The turret of a small toy excavator turns by hand through 54 degrees on a 2 mm thick ABS deck, held by a 2 mm screw shank in a 2.2 mm hole. One disc is needed above the deck, to carry a flat crank, 7.5 mm wide and square to the arm, whose underside lies 4 mm up, and an identical one below it, between the deck and a screw head 3.8 mm across, with 10 mm down to the table. The loaded arm tilts the turret with 0.08 N m, and a blocked one with up to 0.62 N m; screws and feet leave a clear radius of 28 mm round the pivot, the deck ends 12.5 mm to one side of it in a straight edge, from whose direction the arm never turns more than 33 degrees, both discs should turn with the screw, and 40,000 are needed a year.

Tilt decides the diameter: a disc of 10 mm would let the turret rock more. The screw's pull hardly depends on it, for the narrow crank tips on its own edge, 3.75 mm from the axis, where 0.62 N m becomes up to 165 N. Under the screw's head that is about 28 MPa, less than half of what acetal bears before it yields. So the disc is 30 mm across, well inside the clear radius. It overhangs the deck's edge by 2.5 mm, but before and behind the pivot, in line with the arm, its rim stays on the deck.

Acetal slides easily on ABS without grease, and injection moulding gives both pieces from one tool. The height of 4 mm follows from the crank.

A solid disc of that height would cool slowly and sink. It is hollow underneath instead, with a 1.5 mm top, a 1.5 mm rim and a hub about 5 mm across. Rim and hub slide on the deck.

The bore guides the screw at 2.05 mm. Three short ribs at 1.8 mm grip it, so that the disc turns with it. An M2 cap screw's plain shank may by its standard be as thin as 1.86 mm, which ribs at 1.94 mm would miss by 0.08 mm. A shank of full size flattens the ribs 0.41 mm wide, where at 1.94 mm it would be 0.23 mm, and so takes up to 45 N instead of 25 N: with the screw's head on the table, two fingers press the lower disc home.

The ribs lie 0.5 mm under the disc's top, for the upper disc's sake. An M2 x 25 cap screw's plain shank may by its standard end at 7 mm from the head, and its full thread begins at 9 mm at the latest. Ribs at half the disc's height would end just short of that, in the thread's run-out. These reach from 8.2 to 9.7 mm, so at least 0.7 mm of them grips full thread, whose crests are at least 1.88 mm across.

The screw's thread must be turned through each disc, held by its rim, and not pushed: pushed, it could wipe the ribs too wide for a thin shank, while turned it cuts only narrow grooves in them.

The model, in FreeCAD:

```python
"""Pivot disc."""

import FreeCAD as App
import Part
from FreeCAD import Vector
from math import cos, radians, sin, tan

GRIP_HOLE = 2.05  # guides a shaft, which short ribs in it grip
CRUSH_BORE, CRUSH_R, CRUSH_L, CRUSH_RIBS = 1.8, 0.3, 1.5, 3  # for M2 shanks of 1.86 to 2; the thickest flattens the ribs with up to 45 N
LEAD_IN = 0.3
DRAFT = 0.6  # degrees
PIVOT_DISC_D = 30
DISC_H = 4
DISC_EDGE_R = 0.6
DISC_WALL, DISC_HUB_D = 1.5, 5  # hollow underneath
RIBS_UNDER = 0.5  # from the disc's top to the ribs, which in the upper disc reach the screw's full thread


def lead_in(d, deep=LEAD_IN):
    """The chamfer at the mouth of a hole, which runs from XY up."""
    return Part.makeCone(d / 2 + deep, d / 2 - deep, 2 * deep)


def shaft_bore(d, length, ribs_at):
    """A bore from its mouth on XY up, with lead-ins; ribs_at is the middle of the crush ribs."""
    ribs = []
    for i in range(CRUSH_RIBS):
        angle = radians((180 + 360 * i) / CRUSH_RIBS)
        out = CRUSH_BORE / 2 + CRUSH_R
        base = Vector(out * cos(angle), out * sin(angle), ribs_at - CRUSH_L / 2)
        ribs.append(Part.makeCylinder(CRUSH_R, CRUSH_L, base))
    bore = Part.makeCylinder(d / 2, length).cut(ribs)
    mouth = lead_in(d)
    far_mouth = mouth.mirror(Vector(0, 0, length / 2), Vector(0, 0, 1))
    return bore.multiFuse([mouth, far_mouth]).removeSplitter()


d = PIVOT_DISC_D
bore = shaft_bore(GRIP_HOLE, DISC_H, DISC_H - RIBS_UNDER - CRUSH_L / 2)

r, hub, under = d / 2, DISC_HUB_D / 2, DISC_H - DISC_WALL
lean = DISC_H * tan(radians(2 * DRAFT))
hollow = Part.makeCone(r - DISC_WALL, r - DISC_WALL - lean, under)
hollow = hollow.cut(Part.makeCone(hub - lean, hub, under))
wheel = Part.makeCone(r, r - lean, DISC_H).cut(hollow)
wheel = wheel.makeFillet(DISC_EDGE_R, [e for e in wheel.Edges if e.BoundBox.ZMin > under / 2])
wheel = wheel.cut(bore).removeSplitter()

result = wheel
Part.show(result)
```
